Design the moving core of a contactor's 24 V DC magnet. It carries flux through the coil and ties two armature plates together, so that they move as one over a 3.5 mm stroke. Volume is 500,000 a year.

With Z 0 at the front face of the rear plate, the rear face of the front plate must lie at Z 26.65. Both plates are 2 mm thick with a 6.6 mm hole. A 0.2 mm leaf spring with the same hole lies on the front plate and must be held with it. The core slides in a plastic bore of 12.2 mm, straight over 10 mm of its length.

Return and contact springs pull the leaf forward with 14.6 N when closed. The magnet's pull on the plates is estimated at 34 N at most. Fastenings may project 1.7 mm behind the rear plate and 2.2 mm in front of the leaf. The joints must put no air gap into the flux path. The winding may reach 120 °C.

Flux and force both pass through the two joints, so the plates sit directly on shoulders of the core, iron on iron. The distance between the shoulders, 26.65 mm, alone sets the spacing of the plates.

C10C is soft enough to head cold and to rivet over, and its low carbon suits a magnet core. It is annealed at 820 °C to regain permeability and nickel plated 5 µm thick.

The body is 12 mm in diameter, which gives 113 mm² for the flux and 0.2 mm of play in the bore. A 6.5 mm spigot at each end leaves a shoulder of π/4 x (12² - 6.6²) = 79 mm² against the plate. The front spigot is 0.2 mm longer, for the leaf spring.

Each spigot is staked to a head 7.8 mm across and 0.8 mm high. The head overlaps the hole by 0.6 mm all round and stays within the room at both ends. Even if one head took the full 34 N, its shear would be 34 / (π x 6.5 x 0.8) = 2.1 MPa.

The part in build123d (millimetres):

```python
"""Plunger. Z runs to the front, as in the brief, but Z 0 lies 14.75 mm behind the front face of the rear plate."""

from build123d import *

CONTACT_GAP, OVERTRAVEL = 2.5, 1
STROKE = CONTACT_GAP + OVERTRAVEL
FLOOR_Z = 5.5
YOKE_T = 2
YOKE_FRONT = 37.8
ARMATURE_T = 2
SHIM_T, REAR_GAP = 0.1, 0.25
PAD_T = 2
PAD_SQUEEZE = 0.25
YOKE_BACK = FLOOR_Z + PAD_T * (1 - PAD_SQUEEZE)
PLUNGER_D, SPIGOT_D, STAKE_D, STAKE_H = 12, 6.5, 7.8, 0.8
REAR_ARMATURE_Z = YOKE_BACK + YOKE_T + REAR_GAP + STROKE
PLUNGER_Z = (REAR_ARMATURE_Z + ARMATURE_T, YOKE_FRONT + STROKE + SHIM_T)  # its shoulders bear on the armatures, iron on iron
ARMATURE_FACE = PLUNGER_Z[1] + ARMATURE_T
LEAF_T = 0.2


def outline(corners):
    """Sketches a polygon; a third number rounds that corner."""
    face = Face(Wire.make_polygon([corner[:2] for corner in corners]))
    for u, v, radius in (corner for corner in corners if len(corner) == 3):
        face = face.fillet_2d(radius, [face.vertices().sort_by_distance((u, v))[0]])
    add(face if face.normal_at().Z > 0 else -face)


with BuildPart() as plunger:
    with BuildSketch(Plane.XZ):
        steps = [(STAKE_D, REAR_ARMATURE_Z - STAKE_H, REAR_ARMATURE_Z), (SPIGOT_D, REAR_ARMATURE_Z, PLUNGER_Z[0]), (PLUNGER_D, *PLUNGER_Z),
                 (SPIGOT_D, PLUNGER_Z[1], ARMATURE_FACE + LEAF_T), (STAKE_D, ARMATURE_FACE + LEAF_T, ARMATURE_FACE + LEAF_T + STAKE_H)]
        for d, low, high in steps:
            outline([(0, low), (d / 2, low), (d / 2, high), (0, high)])
    revolve(axis=Axis.Z)

result = plunger.part
```
